This is the moving blade of a hand shear for mild steel sheet up to 1.5 mm. It screws to a swinging arm. From the pivot, x right and y up, in mm, with the arm at its zero position:

- Arm threads, M10: (52.0, 92.7), (175.9, 134.8), (291.6, 195.8), (396.4, 274.2).
- The arm's flat seat lies 9.1 behind the cutting plane. It extends 19.5 above the curve through the screws and 66.6 past the end ones.
- The fixed straight edge is at y = 72.9, from x = 19 to 539.

The arm swings from 8 degrees above zero to 27 below. The edges must overlap at the start and have crossed fully by the end. They should meet at 9 degrees or more everywhere, and at about 19 at the far end, where leverage is poorest. Nothing may project from the cutting plane. Blade force reaches 4.3 kN. Regrinding must be possible. Yearly need: 1,000.

A single convex arc of 850 mm radius meets the crossing angles: 9.6 degrees at its flattest, about 150 mm from the pivot, and 19 at the far end. One radius also lets a grinder swing the blade about a fixed centre, now and at each regrind. The edge is 528 mm long and overlaps the fixed one along 5 mm when raised.

O1 tool steel takes a hard edge and hardens in oil, which distorts a long thin blade less than water. The blank is laser-cut, milled and countersunk while soft, then hardened and ground to 9.1 mm.

The blade is 38 mm deep, with the screws along its middle. Their heads lie 0.4 mm under the cutting face. Four M10 screws at about 20 kN each hold 10 kN by friction, against 4.3 kN. A 3-degree relief behind the edge leaves an 87-degree corner and keeps the rest of the thickness off the sheet.

CAD program (CadQuery, mm):

```python
"""Upper blade. In the arm's frame, the cutting face on z = 0."""

from math import cos, degrees, radians, sin, tan
import cadquery as cq

M6 = 6
M8 = 8
M10 = 10
CLEAR = {M6: 6.6, M8: 8.4, M10: 11}
CSK_HEAD = {M6: 13.44, M10: 22.4}  # ISO 10642
SUNK = 0.4  # countersunk heads lie this far under the face
EDGE_START, EDGE_R = cq.Vector(-5, 61), 850  # the upper edge is one arc, which a grinder can swing
HEEL_SLOPE, TOE_SLOPE = 10, 45.6
MID_SLOPE = (HEEL_SLOPE + TOE_SLOPE) / 2
UPPER_W, UPPER_T, UPPER_PITCH = 38, 9.1, 131
BLADE_SCREWS = (-1.5, -0.5, 0.5, 1.5)  # pitches from the middle
RELIEF = 3
UPPER_RELIEF = UPPER_T * tan(radians(RELIEF))


def polar(r, angle):
    return cq.Vector(r * cos(radians(angle)), r * sin(radians(angle)))


def edge_point(slope, inset=0, further=0):
    """The point `inset` inside the cutting edge where this rises at `slope` degrees, or `further` mm along."""
    return EDGE_CENTRE + polar(EDGE_R - inset, slope - 90 + degrees(further / (EDGE_R - inset)))


EDGE_CENTRE = EDGE_START + polar(EDGE_R, HEEL_SLOPE + 90)
UPPER_HOLES = [edge_point(MID_SLOPE, UPPER_W / 2, n * UPPER_PITCH) for n in BLADE_SCREWS]

blade = (
    cq.Workplane(cq.Plane(EDGE_CENTRE, polar(1, HEEL_SLOPE - 90), polar(1, HEEL_SLOPE - 180)))
    .polyline([(EDGE_R, 0), (EDGE_R - UPPER_W, 0), (EDGE_R - UPPER_W, -UPPER_T), (EDGE_R - UPPER_RELIEF, -UPPER_T)])
    .close()
    .revolve(TOE_SLOPE - HEEL_SLOPE, (0, 0), (0, 1))
    .copyWorkplane(cq.Workplane("XY"))
    .pushPoints(UPPER_HOLES)
    .cskHole(CLEAR[M10], CSK_HEAD[M10] + 2 * SUNK, 90)
)

result = blade
```
